Two piston rods move one plate that already runs on a guide without play. If they were fixed rigidly to it, small errors of position would make everything bind. This part ties one rod to the plate and lets it float.

- Plate: 8 mm thick. For each rod it has a slot 8.2 mm wide, open at one end, with a recess 12.5 mm wide and 3.4 mm deep in the front. It is slid over the joint sideways, after the joint is on its rod.
- Rod: 6 mm, with an M3 thread in its end.
- End play along the rod: under 0.1 mm.
- Nothing may stand out of the plate's front.
- Behind the plate there are 2 mm to the cylinder's face when closed, then an open 13 mm mouth.
- Push 79 N, pull 185 N.
- 10,000 a year.

Float across and firmness along the rod call for a spool: two flanges with the plate's ledge between them. The ledge is 8 - 3.4 = 4.6 mm thick, and the neck is 4.68 mm long, which gives 0.08 mm of end play. At 7 mm diameter in an 8.2 mm slot, the neck can shift 0.6 mm each way.

The front flange, 10.5 x 2.6 mm, draws the plate and stays below its front face. The rear one, 10 x 2 mm, pushes it; when closed it just reaches the 13 mm mouth, which has room for it. Their inner edges are chamfered to lead the plate on.

An M3 countersunk screw through the middle holds the spool, its head sunk in the front flange. At 185 N it sees about 37 MPa. A 6.1 mm pilot bore, 1.5 mm deep, centres the spool on the rod. It is turned from free-cutting bar and nickel plated against rust.

The part in CadQuery (millimetres):

```python
"""Floating joint 12. The large unit's floating joint."""

import cadquery as cq

rod_d = 6
# End plate
plate_t = 8
recess_depth = 3.4
# Floating joint
joint_m = 3
joint_flange = (10.5, 2.6)  # diameter and thickness
joint_neck = 7
joint_back = (10, 2)  # the flange that pushes the plate

CLEARANCE = {3: 3.4}
MOUTH = 0.2  # chamfer of holes and turned edges
LEAD_IN = 0.3  # chamfer where a part is pushed in
FLOAT = 0.08
ROD_PLAY = 0.1
SPOOL_PILOT = 1.5
SUNK_HEAD_D = 6.72

neck_l = plate_t - recess_depth + FLOAT
joint_l = joint_flange[1] + neck_l + joint_back[1]


def joint_blank():
    """Two flanges that take the end plate between them: the rear one pushes it, the front one draws it."""
    (flange_d, flange_t), (back_d, back_t) = joint_flange, joint_back
    flange = (
        cq.Workplane("XY")
        .circle(flange_d / 2)
        .extrude(flange_t)
        .faces(">Z").edges().chamfer(LEAD_IN)  # lead the plate in
        .faces("<Z").edges().chamfer(MOUTH)
    )
    neck = cq.Workplane("XY").circle(joint_neck / 2).extrude(joint_l)
    back = (
        cq.Workplane("XY", origin=(0, 0, flange_t + neck_l))
        .circle(back_d / 2)
        .extrude(back_t)
        .faces("<Z").edges().chamfer(LEAD_IN)
        .faces(">Z").edges().chamfer(MOUTH)
    )
    return flange.union(neck).union(back)


spool = (
    joint_blank()
    .faces("<Z").workplane()
    .cskHole(CLEARANCE[joint_m], SUNK_HEAD_D, 90)
    .faces(">Z").workplane()
    .hole(rod_d + ROD_PLAY, SPOOL_PILOT)  # centres it on the rod
    .faces(">Z").edges(cq.selectors.RadiusNthSelector(0))
    .chamfer(LEAD_IN)
)

result = spool
```
